- Job: on each side of a tracked mower, join the frame to the gear motor and the track's wheel beam.
- Datum: sprocket axis; (forward, up) in mm.
- Gearbox at (0, 0): 70 mm pilot, four M10 on a 116 mm circle at 45 degrees.
- Frame rail: M10 at 135, 215, 490 and 575 forward, all 165 up.
- Wheel beam: M10 at 98, 300 and 442 forward, each at -35 and 2 up.
- Guard foot: M10 at (-73, 155) and (-43, 155).
- Cross tubes, 30 wide and 60 high, centred at (70, 95) and (-74, 95); 22 mm round stays at (73, -47) and (-75, -47).
- A socket must reach bolts behind the plate at (200, -28) and (400, -28).
- Keep clear for the track adjuster: 525 to 630 forward, -20 to 20 up.
- Between rail face and moving track: 12.5 mm.
- Load: 86 N m of drive torque; 2.4 kN of belt pull, 74 mm outboard of the rail face; the machine's 1.72 kN on one side.
- Wet, muddy, stony. 1,000 a year.

Everything bolts to one plane, so this is a flat plate, laser-cut with all its holes in one setting so that gearbox and wheel beam line up. I use 6 mm S355, which leaves 6.5 mm to the moving track. The belt pull bends it with 2.4 kN × 71 mm = 170 N m about its middle. Tubes and stays welded ahead of and behind the gearbox take that moment as a couple.

The outline is 702 × 254 mm. Its lower front corner is cut away from 477 mm forward, which frees the adjuster. A narrow ear at the rear carries the guard's two bolts.

Two windows with 18 mm corners let a socket through to the hidden bolts, and a third one saves weight. The pilot hole is 70.4 mm and the bolt holes are 11 mm. Drive torque puts only 86 / (4 × 0.058) = 370 N on each gearbox bolt. Outer edges and windows are broken by 0.3 mm for the hands that fit it, and the welded frame is powder-coated.

The part in FreeCAD (millimetres):

```python
"""Side plate. y is forward and z up, from the machine's origin: the sprocket axis, the brief's datum, is at y = -375, z = 125."""

import math
import FreeCAD as App
import Part
from FreeCAD import Vector

CLEAR = {3: 3.4, 4: 4.5, 5: 5.5, 6: 6.6, 8: 9, 10: 11, 12: 13}  # clearance holes, ISO 273
EDGE_BREAK = 0.3  # on the cut edges of the large sheet pieces
TRACK_OUTER = 125
AXLE_Z, SPROCKET_Y = TRACK_OUTER, -375
STANDOFFS = [(y, z) for y in (-277, -75, 67) for z in (90, 127)]
RAIL_H = 60
RAIL_Z = 290
RAIL_REAR = -278
RAIL_TOP = RAIL_Z + RAIL_H / 2
PIVOT_YS = (200, -240)
PLATE_BOLT_YS = (*PIVOT_YS, 115, -160)
PLATE_T, PLATE_BOTTOM = 6, 62
CROSS_W = 30
CROSS_YS = (-305, -449)
FLOOR_Z = 250
TAIL_Y = CROSS_YS[1] - CROSS_W / 2
PLATE_WINDOWS = [((-245, -107), (80, 188)), ((-43, 38), (80, 132)), ((-85, 10), (152, 234))]  # the first two pass a socket to the rollers' inner bolts
EAR_FRONT, EAR_TOP, EAR_BOLT_Z, EAR_BOLT_YS = -402, 298, 280, (-448, -418)  # the side plate's ear carries the rear of the guard
GEAR_PILOT = 70
GEAR_PCD = 116
GEAR_BOLTS = [(GEAR_PCD / 2 * math.cos(math.radians(a)), GEAR_PCD / 2 * math.sin(math.radians(a))) for a in range(45, 360, 90)]
EAR_BOLTS = [(y, EAR_BOLT_Z) for y in EAR_BOLT_YS]


def outline(points):
    """A polygon, as a plate; the third number at a point rounds that corner."""
    corners = [Vector(-PLATE_T / 2, y, z) for y, z, r in points]
    arcs = []
    for i, corner in enumerate(corners):
        r = points[i][2]
        back = (corners[i - 1] - corner).normalize()
        ahead = (corners[(i + 1) % len(corners)] - corner).normalize()
        half = back.getAngle(ahead) / 2
        setback = r / math.tan(half)
        middle = corner + (back + ahead).normalize() * (r / math.sin(half) - r)
        arcs.append((corner + back * setback, middle, corner + ahead * setback))
    edges = []
    for i, (start, middle, end) in enumerate(arcs):
        edges.append(Part.LineSegment(arcs[i - 1][2], start).toShape())
        edges.append(Part.Arc(start, middle, end).toShape())
    return Part.Face(Part.Wire(edges)).extrude(Vector(PLATE_T, 0, 0))


def holes(d, spots):
    """Round holes of one size, as cylinders through the plate."""
    return [Part.makeCylinder(d / 2, PLATE_T, Vector(-PLATE_T / 2, y, z), Vector(1, 0, 0)) for y, z in spots]


def side_plate_blank():
    top = RAIL_TOP - 4
    plate = outline([(TAIL_Y, PLATE_BOTTOM, 6), (102, PLATE_BOTTOM, 12), (102, 180, 30), (238, 262, 10), (238, top, 6),
                     (RAIL_REAR, top, 6), (RAIL_REAR - 20, FLOOR_Z + 8, 10), (EAR_FRONT + 10, FLOOR_Z + 8, 10), (EAR_FRONT, EAR_TOP, 8), (TAIL_Y, EAR_TOP, 8)])
    cuts = holes(CLEAR[10], [(y, RAIL_Z) for y in PLATE_BOLT_YS] + STANDOFFS + EAR_BOLTS + [(SPROCKET_Y + y, AXLE_Z + z) for y, z in GEAR_BOLTS])
    cuts += holes(GEAR_PILOT + 0.4, [(SPROCKET_Y, AXLE_Z)])
    for (y0, y1), (z0, z1) in PLATE_WINDOWS:
        cuts.append(outline([(y0, z0, 18), (y1, z0, 18), (y1, z1, 18), (y0, z1, 18)]))
    return plate.cut(cuts)


blank = side_plate_blank()
t = PLATE_T

# the outline and the windows on both faces; the round holes stay sharp
square = [e for e in blank.Edges if abs(abs(e.CenterOfMass.x) - t / 2) < 0.01 and len(e.Vertexes) == 2]

result = blank.makeChamfer(EDGE_BREAK, square)
Part.show(result)
```
